A folding lattice carries the push of an arm to the head of a hand riveter. Twelve of these bars make up its three full crosses: 96,000 a year.

- Pivots: three in line, at 0 and ±85 mm from the middle, on steel shoulders 4.95 mm across.
- At the middle pivot two bars lie one way and two the other, all on a shoulder 14.3 mm long.
- Folded, neighbouring middle pivots must come within 15 mm of each other.
- Push on the open lattice: 600 N, without bowing sideways out of its plane.
- Bending in the plane of the bar: up to 50 Nm at the middle pivot.
- The lattice is about half of the tool's mass, so spare weight counts.
- Oiled, used outdoors.

A flat bar with three holes is all the joints ask for, and 96,000 a year pays for a blanking tool. The holes are pierced at 5.1 mm, which gives 0.15 mm of play on the shoulders.

Bowing sets the thickness. At 3.5 mm I estimate that the open lattice holds 610 N, a thin margin that needs a test. Stiffness falls with the cube, so 3 mm would hold only 384 N. Four bars take 14 mm of the 14.3 mm.

The width is 13.5 mm. It leaves 4.2 mm beside each hole, 1.2 thicknesses, which the punch needs, and folded bars lie edge to edge at 13.5 mm pitch. At the middle hole the section modulus is 3.5 × (13.5³ − 5.1³) / (6 × 13.5) = 101 mm³, so 50 Nm gives about 500 MPa. C45 therefore has to be hardened. Tumbling rounds the edges, and blackening holds the oil.

The model, in CadQuery:

```python
"""Long link."""

import cadquery as cq

LINK = 170
LINK_T = 3.5  # so thick that an arm's push of 600 N doesn't bow the open lattice
LINK_W = 13.5
LINK_HOLE = 5.1
LONG_HOLES = [-LINK / 2, 0, LINK / 2]

result = (
    cq.Workplane("XY")
    .slot2D(LINK + LINK_W, LINK_W)
    .extrude(LINK_T)
    .pushPoints([(x, 0) for x in LONG_HOLES])
    .circle(LINK_HOLE / 2)
    .cutThruAll()
)
```
